We need the horizontal top of the carrier's lift-off cover. The wall beneath and the upright neck above are both welded to it. 200 a year.

Datum is the middle of the vehicle. The wall's outline is 1,310 x 600 mm with bowed ends. The neck stands on your part, 1,040 x 470 mm outside, corners 60 mm. Two chassis beams have flanges level with your underside, from y = 155 to 201 on both sides, with M6 nuts at y = ±177, x = ±120 and ±360.

Square deck supports, 30 mm, stand on the beams at x = 0 and ±440, y = ±180; the cover lifts off over them. At x = ±593 a scanner window 58 mm across comes up through your part. Its levelling screws sit up to 40 mm from its centre and should stay reachable. An antenna with an M12 stud goes at (590, 170). The cover weighs under 11 kg.

Everything here lies in one plane, so it is one laser-cut sheet of 1.5 mm DC01, welded to wall and neck, then coated. The upright walls stiffen its edges.

The middle opening is 1,000 x 430 mm. That leaves a 20 mm ledge inside the neck's outer face for the weld, and passes the deck supports, which reach 455 and 195 mm.

The ledge stops short of the beams, at y = 215, so eight tabs 32 mm wide reach in over the flanges. They sit between the supports, and 15 mm fillets at their roots spread the load. Their holes are 7.5 mm for M6, because a welded cover this long won't match its nuts closely.

Each scanner opening is 90 mm square with 15 mm corners. It clears the window by 16 mm and leaves all three levelling screws open to a key from above. The antenna hole is 12.5 mm.

The model, in CadQuery:

```python
"""Cover top."""

from math import cos, radians, sin
import cadquery as cq

SIDES = (-1, 1)  # left and right, or front and rear
SHEET = 1.5
BUSH_HOLE = 12.5
BODY_L, BODY_W = 1310, 600
END_FLAT = 100  # a flat in the bowed end seats the panel units
END_R, END_BOW, CORNER_R = 750, 13, 85
END_LINK = ((BODY_W - END_FLAT) / 2 - CORNER_R - (END_R - CORNER_R) * sin(radians(END_BOW))) / cos(radians(END_BOW))
NECK_L = 1040
NECK_W = 470
NECK_R = 60
NECK_LEDGE = 20
COVER_SCREWS_X, FLANGE_SCREW_Y, COVER_TAB = (-360, -120, 120, 360), 177, 32  # inside the neck
SCANNER_X, SCANNER_WELL, SCANNER_WELL_R = 593, 90, 15
ANTENNA_AT = (590, 170)
LOOSE = {6: 7.5, 8: 10}  # wide holes, where screws go into a weldment

bow = radians(END_BOW)

# The body's outline, a quarter mirrored twice
body = (
    cq.Workplane("XY")
    .moveTo(BODY_L / 2, 0)
    .lineTo(BODY_L / 2, END_FLAT / 2)
    .tangentArcPoint((END_R * (cos(bow) - 1), END_R * sin(bow)))
    .polarLine(END_LINK, 90 + END_BOW)
    .tangentArcPoint((-CORNER_R * cos(bow), CORNER_R * (1 - sin(bow))))
    .lineTo(0, BODY_W / 2)
    .lineTo(0, 0)
    .close()
    .extrude(SHEET)
    .mirror("XZ", union=True)
    .mirror("YZ", union=True)
)

reach = NECK_W / 2 - FLANGE_SCREW_Y
tabs = (  # tabs that lie on the side beams
    cq.Workplane("XY")
    .pushPoints([(x, side * (FLANGE_SCREW_Y + reach / 2)) for x in COVER_SCREWS_X for side in SIDES])
    .slot2D(reach + COVER_TAB, COVER_TAB, 90)
    .extrude(SHEET)
)
opening = (
    cq.Workplane("XY")
    .rect(NECK_L - 2 * NECK_LEDGE, NECK_W - 2 * NECK_LEDGE)
    .extrude(SHEET)
    .edges("|Z")
    .fillet(NECK_R - NECK_LEDGE)
    .cut(tabs)
    .edges("|Z")
    .filter(
        lambda e: abs(abs(e.Center().y) + NECK_LEDGE - NECK_W / 2) < 0.01
        and abs(e.Center().x) < max(COVER_SCREWS_X) + COVER_TAB
    )
    .fillet(15)
)

scanner_wells = (
    cq.Workplane("XY")
    .rarray(2 * SCANNER_X, 1, 2, 1)
    .rect(SCANNER_WELL, SCANNER_WELL)
    .extrude(SHEET)
    .edges("|Z")
    .fillet(SCANNER_WELL_R)
)

screw_holes = (
    cq.Workplane("XY")
    .pushPoints([(x, side * FLANGE_SCREW_Y) for x in COVER_SCREWS_X for side in SIDES])
    .circle(LOOSE[6] / 2)
    .extrude(SHEET)
)
antenna_hole = cq.Workplane("XY").center(*ANTENNA_AT).circle(BUSH_HOLE / 2).extrude(SHEET)

result = body.cut(opening).cut(scanner_wells).cut(screw_holes).cut(antenna_hole)
```
